Closes a robot vacuum's brush tunnel from below; owners take it off by hand to free the roller. Datum: floor under the roller's middle; x rearward, y along the roller, z up, mm.
- Roller: radius 20 over y ±77, axis at z 20; it must reach the floor. Gaps 2.8 deep at y ±28 let the wires pass. Its end flanges, radius 11.4, reach y ±84.
- Frame: underside z 7, mouth x −21.9 to 21.8, y ±85. Four catches, outer faces x ±24.6, at y ±50, 12 wide, tops z 18.
- Gearbox on the frame's end: face at y −87, reaching down to z 3.4.
- Hold up the roller's end block: underside z 13, x ±7, y 86 to 93.
- Carry two 1 mm wire staples, legs at x ±20, y ±28, running at z 1.6, and a rubber lip on eight 1.6 mm studs at x 20, y ±10, 42, 59, 76.
- Cover opening: x −30 to 32, y −104 to 98; cover underside z 10.
- Thresholds must lift the floating frame, 0.33 kg, not catch it.
- 300,000 a year.

Removal by hand rules out screws, so four sprung latches hook over the frame's catches. Each is about 1.4 thick and 11 long, and bends up to 0.7 mm: 1.5 × 1.4 × 0.7 / 11² = 1.2 % strain, which ABS stands repeatedly. The barbs' undersides slope, so a firm pull frees them.

The rear pair's roots need more plate than its plain edge gives. Their windows would leave only a strip of it behind them, 1.9 wide and about 1.35 thick, held at its two ends. A latch is about 7.5 wide, so 0.7 mm takes 3 × 2200 × 1.7 × 0.7 / 11³ = 5.9 N, and twists each end with 5.9 × 11 / 2 = 32 N mm: about 42 MPa in shear, where ABS yields near 25. The strip's own give would ease that, but not surely enough. So the plate behind each rear latch is the full 2.5 thick and reaches x 28.75, from y ±42 to ±58. Its lower rear edge is sloped off by 1.5 at 45°, up to z 6 like the rest of the rear edge, so that when the robot backs it catches no threshold that the rest would clear. The 2.4 of the strip ahead of that slope would alone bring the shear down to 32 / (0.21 × 2.5 × 2.4²) = 10.6 MPa.

A threshold first meets a 51° ramp that starts level with the cover's underside and lifts the frame. Two runners, 2 wide, then lead it under the wires, which hang lower than the plate.

The plate's underside is 4.5 above the floor. Its mouth widens upward and clears the roller by 1.5 at the top, along both sides. A low tapered rim enters the frame and centres the guard, and a post stands 0.05 under the end block.

Two clearances shape its ends. Across the mouth's ends, over x ±12, the rim's top is lowered from z 8.5 to z 8, 0.6 below the roller's turning flanges; at full height it would be only 0.1 below them, and moulding scatter could make them rub. The plate ends at y −86.5, 0.5 short of the gearbox, which it would touch if it were as long as the frame.

It is injection moulded. Windows below the barbs let the mould reach them without slides.

The part in FreeCAD (millimetres):

```python
"""Brush guard. The origin is the robot's, on the floor; the brief's datum, under the roller's middle, lies at x -6, y 3."""

import math
import FreeCAD as App
import Part
from FreeCAD import Vector

SIDES = (-1, 1)  # left, right
DRAFT = 1
SHUT_OFF = 4  # degrees that a step of a mould's parting leans
THIN = 2
BELLY_Z = 10
ROLLER_X = -6
ROLLER_Y = 3
ROLLER_R = 20
ROLLER_L = 168
TUNNEL_R, TUNNEL_Z, GUARD_Z, CATCH_Z = 21.5, 7, 4.5, 18
TUNNEL_Y0, TUNNEL_Y1 = ROLLER_Y - ROLLER_L / 2 - 1, ROLLER_Y + ROLLER_L / 2 + 1
CAP_W, CAP_L = 14, 7
LATCH_Y = 50
LIP_STUDS, LIP_STUD_D = [s * y for y in (10, 42, 59, 76) for s in SIDES], 1.6
WIRE_Y = 28
WIRE_D = 1
WIRE_HALF = 20
RAMP_TIP, RAMP_KNEE, RAMP_EDGE = (ROLLER_X - 29.3, BELLY_Z), (ROLLER_X - 25.7, 5.6), 1.2  # (x, z) on the guard's sloping front, by which a threshold lifts the frame; width of its top edge
RUNNER_W, RUNNER_Z = 2, 2.2  # a runner ahead of each wire leads the threshold under it


def lean(height, draft=DRAFT):
    """How far a drafted wall leans over that height."""
    return abs(height) * math.tan(math.radians(draft))


def oblong(x0, x1, y0, y1, r, z):
    """A rectangular outline at z, its corners rounded with r."""
    centres = [(x0 + r, y0 + r, 180), (x1 - r, y0 + r, 270), (x1 - r, y1 - r, 0), (x0 + r, y1 - r, 90)]
    arcs = [Part.makeCircle(r, Vector(x, y, z), Vector(0, 0, 1), a, a + 90) for x, y, a in centres]
    edges = []
    for arc, after in zip(arcs, arcs[1:] + arcs[:1]):
        edges += [arc, Part.makeLine(arc.Vertexes[-1].Point, after.Vertexes[0].Point)]
    return Part.Wire(edges)


def drafted(x0, x1, y0, y1, z0, z1, r=1.0, draft=DRAFT):
    """A solid that has this outline at z0 and narrows toward z1."""
    inset = lean(z1 - z0, draft)
    root = oblong(x0, x1, y0, y1, r, z0)
    end = oblong(x0 + inset, x1 - inset, y0 + inset, y1 - inset, r - inset, z1)
    return Part.makeLoft([root, end], True, True)


def holes(points, d, z0, z1):
    return [Part.makeCylinder(d / 2, z1 - z0, Vector(x, y, z0)) for x, y in points]


def across(points, y0, y1):
    """A solid with the side view (x, z), from y0 to y1."""
    corners = [Vector(x, y0, z) for x, z in points]
    return Part.Face(Part.makePolygon(corners + corners[:1])).extrude(Vector(0, y1 - y0, 0))


FAR = 400


def guard_latches():
    """Each latch as (way along x, y)."""
    return [(t, ROLLER_Y + s * LATCH_Y) for t in SIDES for s in SIDES]


LATCH_R = TUNNEL_R + THIN + 1.25  # from the roller's axis to the latches' inner faces


def hook_sides(y):
    """The guard's latches taper toward their barbs, and so do the windows under them."""
    return drafted(-60, 60, y - 4.4, y + 4.4, GUARD_Z - 1, CATCH_Z + 4, 2, SHUT_OFF)


def barb_windows():
    """The guard is open under each barb, so that the mould needs no slide. The barbs' undersides slope, and let go to a firm pull."""
    foot, tip = GUARD_Z - 1, CATCH_Z + 0.85
    window = [(LATCH_R + 0.15, foot), (LATCH_R, CATCH_Z - 0.15), (LATCH_R - 1, tip), (LATCH_R - 1 - lean(tip - foot, SHUT_OFF), foot)]
    return [across([(ROLLER_X + t * r, z) for r, z in window], -FAR, FAR).common(hook_sides(y)) for t, y in guard_latches()]


mouth, y0, y1 = 16.6, TUNNEL_Y0 - THIN + 0.5, TUNNEL_Y1 + CAP_L + 3.2  # the plate ends 0.5 short of the gearbox
edge = LATCH_R + 2
(tip_x, tip_z), leg = RAMP_TIP, ROLLER_X - WIRE_HALF - WIRE_D / 2 - 0.1
ramp = [(ROLLER_X - LATCH_R - 0.2, TUNNEL_Z), (tip_x + RAMP_EDGE, tip_z + 0.8), (tip_x, tip_z + 0.8), RAMP_TIP, RAMP_KNEE]
guard = across([*ramp, (ROLLER_X - edge + 4, GUARD_Z), (ROLLER_X + edge - 4, GUARD_Z), (ROLLER_X + edge, TUNNEL_Z - 1), (ROLLER_X + edge, TUNNEL_Z)], y0, y1)
for y in (ROLLER_Y + s * WIRE_Y for s in SIDES):
    guard = guard.fuse(across([RAMP_KNEE, (leg - 0.4, RUNNER_Z), (leg, RUNNER_Z), (leg, RAMP_KNEE[1])], y - RUNNER_W / 2, y + RUNNER_W / 2))
for y in (ROLLER_Y + s * LATCH_Y for s in SIDES):  # more plate behind the rear latches, whose windows would leave too weak a strip
    guard = guard.fuse(across([(ROLLER_X + edge - 4, TUNNEL_Z), (ROLLER_X + edge - 4, GUARD_Z), (ROLLER_X + edge + 0.5, GUARD_Z), (ROLLER_X + edge + 2, GUARD_Z + 1.5), (ROLLER_X + edge + 2, TUNNEL_Z)], y - 8, y + 8))
guard = guard.fuse(drafted(ROLLER_X - TUNNEL_R - 0.1, ROLLER_X + TUNNEL_R, TUNNEL_Y0 + 0.25, TUNNEL_Y1 - 0.25, TUNNEL_Z, TUNNEL_Z + 1.5, 0.5, 10))  # enters the frame
guard = guard.removeSplitter()
guard = guard.cut(drafted(ROLLER_X - mouth - 1.6, ROLLER_X + mouth + 1.6, TUNNEL_Y0 + 1.6, TUNNEL_Y1 - 1.6, TUNNEL_Z + 1.5, GUARD_Z, 3.2, 20))
guard = guard.cut([drafted(ROLLER_X - 12, ROLLER_X + 12, y - 3, y + 3, TUNNEL_Z + 3, TUNNEL_Z + 1) for y in (TUNNEL_Y0, TUNNEL_Y1)])  # the rim is lower under the roller's end flanges
guard = guard.fuse(drafted(ROLLER_X - CAP_W / 2 + 0.5, ROLLER_X + CAP_W / 2 - 0.5, TUNNEL_Y1 + 3.5, TUNNEL_Y1 + 5.7, TUNNEL_Z, ROLLER_R - CAP_W / 2 - 0.05, 0.5))  # holds the roller's cap up
for t, y in guard_latches():
    hook = [(LATCH_R - 0.85, TUNNEL_Z - 0.5), (LATCH_R + 1.6, TUNNEL_Z - 0.5), (LATCH_R + 1.2, CATCH_Z + 3.1), (LATCH_R + 0.2, CATCH_Z + 3.1), (LATCH_R - 0.85, CATCH_Z + 1.1)]
    guard = guard.fuse(across([(ROLLER_X + t * r, z) for r, z in hook], -FAR, FAR).common(hook_sides(y)))
guard = guard.removeSplitter()
guard = guard.cut(barb_windows())
guard = guard.cut(holes([(ROLLER_X + t * WIRE_HALF, ROLLER_Y + s * WIRE_Y) for t in SIDES for s in SIDES], WIRE_D + 0.1, GUARD_Z - 1, TUNNEL_Z + 1.5))
guard = guard.cut(holes([(ROLLER_X + WIRE_HALF, ROLLER_Y + y) for y in LIP_STUDS], LIP_STUD_D, GUARD_Z - 1, TUNNEL_Z + 1.5))

result = guard.removeSplitter()
Part.show(result)
```
